Design the upper half of a toy drone's folding arm, which holds the motor. Hinge axis at x 0, y 0; motor axis at x 24; z from the floor; mm. It folds 132° toward +y, where it stops on the hull's upright side, 8.2 from the hinge axis and 5° off the folded arm's line.

Hinge post 3.5 thick, upper ear at z 28.25. From +x toward −y: open stop at 105°, radius 4.3 to 5; spring finger at 162°, nose at radius 3.8, z 28, 1.2 wide between 36° ramps, to stay bent 0.2 at both ends.

Motor 7.0 × 20, front at z 33.7, entering from below. A leg closes the arm at z 25.2 with 1.2 pegs, 1.6 long, at (6.8, 1) and (13.5, 1), and an outer loop: window 2.6 wide, top z 26.9, inner face 4.65 from the motor axis. Two 0.7 leads run inside. A guard clips on beside the motor.

Thrust 0.24 N, stall 3.3 mN m, falls 0.67 J. 400,000 a year.

An open-bottomed ABS moulding suits this: the leg closes it, so the lead channel draws straight out of the tool.

The beam is 6 mm wide and 3 deep, with 1.1 mm walls. Thrust bends it by only 0.24 × 24 = 5.8 mN m, so falls matter more than flight.

The motor goes up into a 9.2 mm sleeve under a 1 mm lip. Only the top 2.6 mm grips, at 6.92 mm bore; three slots let it give, and show the can. The leg's loop drops over a barb that reaches 4.9 mm from the motor axis, 0.25 past the loop's face, and ends 0.2 below the window's top. Hexagonal sockets, 1.1 across flats, crush onto the pegs.

At the hinge, a heel of radius 5 meets the stop. Two round bumps reach radius 4.2. They sit about 15° inside the finger's two end positions, so its ramps press the arm onto either stop. Side lugs give the guard its hold, and the one at +y stops the folded arm on the hull.

The model, in CadQuery:

```python
"""Arm A."""

from math import acos, cos, degrees, radians, sin, tan
import cadquery as cq

WALL, THIN, STOUT = 1.0, 0.9, 1.1
DRAFT, RIB_DRAFT = 1.0, 0.7                # degrees
PLAY = 0.2
SEAM = 25.2
ARM_LENGTH = 24.0
FOLD = 132.0
EAR_BOTTOM = 20.1
POST_D = 3.5
HINGE_PLAY = 0.1
ROOT_R, HEEL_R, STOP_ANGLE, ROOT_PLATE = 3.6, 5.0, 105.0, 1.4
FINGER_ANGLE, FINGER_RAMP = 162.0, 36.0
FINGER = [(EAR_BOTTOM + WALL - 0.1, 3.3, 2.6, 3.05, 2.55), (EAR_BOTTOM + WALL + 0.4, 3.66, 1.8, 3.0, 2.5), (28.0, 3.8, 0.9, 2.4, 1.2)]
BUMP_R, BUMP_HEIGHT, BUMP_LENGTH = 0.6, 0.6, 0.9
DETENT_PRELOAD = 0.2                       # the bumps are drawn so far into the finger, which holds the arm on its stops
PEG_D = 1.2
PEG_CRUSH = 0.1
ARM_WIDTH, ARM_HALF, ARM_BEVEL = 6.0, 3.0, 0.8
ARM_PEGS = (6.8, 13.5)
PEG_OFFSET = -1.0
PEG_BOSS_D = 3.5
POD_R, POD_TOP, POD_LIP_R = 4.6, 34.7, 2.3
POD_SLOT_WIDTH, POD_SLOT_Z = 1.5, 28.4
SIDE_LUG_R, SIDE_LUG_WIDTH, SIDE_LUG_Z = 6.0, 2.7, (-1.3, 1.5)
CATCH_WIDTH = 4.6
CATCH_Z = (-3.3, 2.7)
CATCH_WINDOW, CATCH_BARB = (CATCH_WIDTH - 2 * WALL, SEAM + CATCH_Z[1] - WALL), 0.3
CATCH_BARB_TOP = CATCH_WINDOW[1] - PLAY    # leaves the loop's bar room to drop in over the barb
MOTOR_D = 7.0
MOTOR_TOP, MOTOR_SEAT, MOTOR_SEAT_D = POD_TOP - WALL, 2.6, 6.92     # the slotted sleeve grips the can under its lip
FAR = 60.0
POD = (ARM_LENGTH, 0)
FACE = SEAM + ARM_HALF


def slope(angle):
    return tan(radians(angle))


def polar(r, angle):
    return r * cos(radians(angle)), r * sin(radians(angle))


def turned(profile, at=(0, 0)):
    """A profile of radii and heights revolved about the upright axis through at."""
    return (
        cq.Workplane("XZ")
        .polyline(profile).close()
        .revolve(360, (0, 0, 0), (0, 1, 0))
        .translate((at[0], at[1], 0))
    )


def pin(d, start, end, at=(0, 0), taper=0.0):
    """An upright round of diameter d at start, which narrows toward end by taper."""
    return turned([(0, start), (d / 2, start), (d / 2 - abs(end - start) * slope(taper), end), (0, end)], at)


def socket(start, end, at):
    """A hexagonal hole whose flats a peg crushes."""
    return (
        cq.Workplane("XY", origin=(*at, start))
        .polygon(6, (PEG_D - PEG_CRUSH) / cos(radians(30)))
        .extrude(end - start)
    )


def beam(depth):
    """The upper half of the arm's bevelled beam."""
    half, high, bevel = ARM_WIDTH / 2 - depth, ARM_HALF - depth, ARM_BEVEL - depth / 2
    side = half - (high - bevel) * slope(DRAFT)
    points = [(half, SEAM), (side, SEAM + high - bevel), (side - bevel, SEAM + high)]
    points += [(-y, z) for y, z in reversed(points)]
    return cq.Workplane("YZ").polyline(points).close().extrude(ARM_LENGTH)


def arm_half():
    """Beam, root with its heel, and the guard's lugs."""
    heel = pin(2 * HEEL_R, SEAM, FACE, taper=DRAFT).intersect(
        cq.Workplane("XY", origin=(0, 0, SEAM))
        .polyline([(0, 0), (2 * HEEL_R, 0), (2 * HEEL_R, 2 * HEEL_R), polar(2 * HEEL_R, STOP_ANGLE)]).close()
        .extrude(ARM_HALF)
    )
    side_lugs = (
        cq.Workplane("XY", origin=(ARM_LENGTH, 0, SEAM))
        .rect(SIDE_LUG_WIDTH, 2 * SIDE_LUG_R)
        .extrude(SIDE_LUG_Z[1], taper=3)
        .faces(">Z").edges().fillet(0.6)
    )
    return beam(0).union(pin(2 * ROOT_R, SEAM, FACE)).union(heel).union(side_lugs)


def arm_room():
    """The leads' channel along the beam and round the post."""
    root_plate = (
        cq.Workplane("XY", origin=(0, 0, FACE - ROOT_PLATE))
        .moveTo(-FAR, -FAR).lineTo(ROOT_R - 0.4, -FAR).lineTo(ROOT_R - 0.4, FAR).lineTo(-FAR, FAR).close()
        .extrude(ROOT_PLATE)
    )
    return beam(STOUT).cut(root_plate).union(pin(2 * (ROOT_R - THIN), SEAM, FACE - ROOT_PLATE, taper=DRAFT))


def eye():
    """The upper eye is the smaller, by the post's draft."""
    r = (POST_D + HINGE_PLAY) / 2 - 0.04
    return turned([(0, SEAM), (r, SEAM), (r, FACE - 0.25), (r + 0.25, FACE), (0, FACE)])


def pod_slots():
    """Slots through the pod's wall, one outward and two at 120 degrees; they widen from a round end toward the open one."""
    closed, opened = POD_SLOT_Z, POD_TOP + 1
    half = POD_SLOT_WIDTH / 2
    wide = half + (opened - closed) * slope(RIB_DRAFT)
    reach = (
        cq.Workplane("XZ")
        .polyline([(MOTOR_D / 2 - 0.08, closed), (MOTOR_D / 2 - 0.42, opened), (POD_R + 0.3, opened), (POD_R + 0.3, closed)]).close()
        .extrude(POD_R, both=True)
    )
    slot = (
        cq.Workplane("YZ")
        .polyline([(-half, closed), (half, closed), (wide, opened), (-wide, opened)]).close()
        .extrude(2 * POD_R)
        .faces("<Z").edges("|X").fillet(0.45 * POD_SLOT_WIDTH)
        .intersect(reach)
    )
    return [slot.rotate((0, 0, 0), (0, 0, 1), a).translate((*POD, 0)) for a in (0, 120, 240)]


def motor_sleeve_bore():
    r = MOTOR_SEAT_D / 2
    return turned([(0, SEAM), (r + 0.15, SEAM), (r + 0.08, MOTOR_TOP - MOTOR_SEAT - 0.4), (r, MOTOR_TOP - MOTOR_SEAT), (r, MOTOR_TOP), (POD_LIP_R, MOTOR_TOP), (POD_LIP_R, POD_TOP), (0, POD_TOP)], POD)


def bump_offset():
    """The angle between a bump and the finger when the bump has bent it by its preload."""
    (_, nose, _, _, land), (c, s) = FINGER[-1], polar(1, FINGER_RAMP)
    return degrees(acos(((nose + DETENT_PRELOAD) * c - land / 2 * s - BUMP_R) / (ROOT_R + BUMP_HEIGHT - BUMP_R))) - FINGER_RAMP


def bumps():
    """Where the detent's bumps for the open and the folded arm lie on the root."""
    return [polar(ROOT_R + BUMP_HEIGHT - BUMP_R, a) for a in (FINGER_ANGLE + bump_offset(), FINGER_ANGLE + FOLD - bump_offset())]


def catch_barb():
    width, top = CATCH_WINDOW[0] - 2 * PLAY, CATCH_BARB_TOP
    profile = [(POD_R - 0.5, SEAM), (POD_R - 0.05, SEAM), (POD_R + CATCH_BARB, top - 0.35), (POD_R + CATCH_BARB, top), (POD_R - 0.5, top)]
    outer_side = cq.Workplane("XY", origin=(ARM_LENGTH, 0, 0)).box(FAR, width, FAR, centered=(False, True, False))
    return turned(profile, POD).intersect(outer_side)


def make_arm_b():
    """Rear left and front right: folds clockwise, seen from above."""
    arm = pin(2 * POD_R, SEAM, POD_TOP, POD, RIB_DRAFT).faces(">Z").edges().fillet(0.4)
    arm = arm.union(arm_half()).union(catch_barb())
    for at in bumps():
        arm = arm.union(pin(2 * BUMP_R, FACE - BUMP_LENGTH, FACE, at))
    for tool in (arm_room(), motor_sleeve_bore(), eye(), *pod_slots()):
        arm = arm.cut(tool)
    for x in ARM_PEGS:
        arm = arm.union(pin(PEG_BOSS_D, FACE - WALL, SEAM, (x, PEG_OFFSET), DRAFT))
        arm = arm.cut(socket(SEAM, FACE - STOUT, (x, PEG_OFFSET)))
    return arm


result = make_arm_b().mirror("XZ")
```
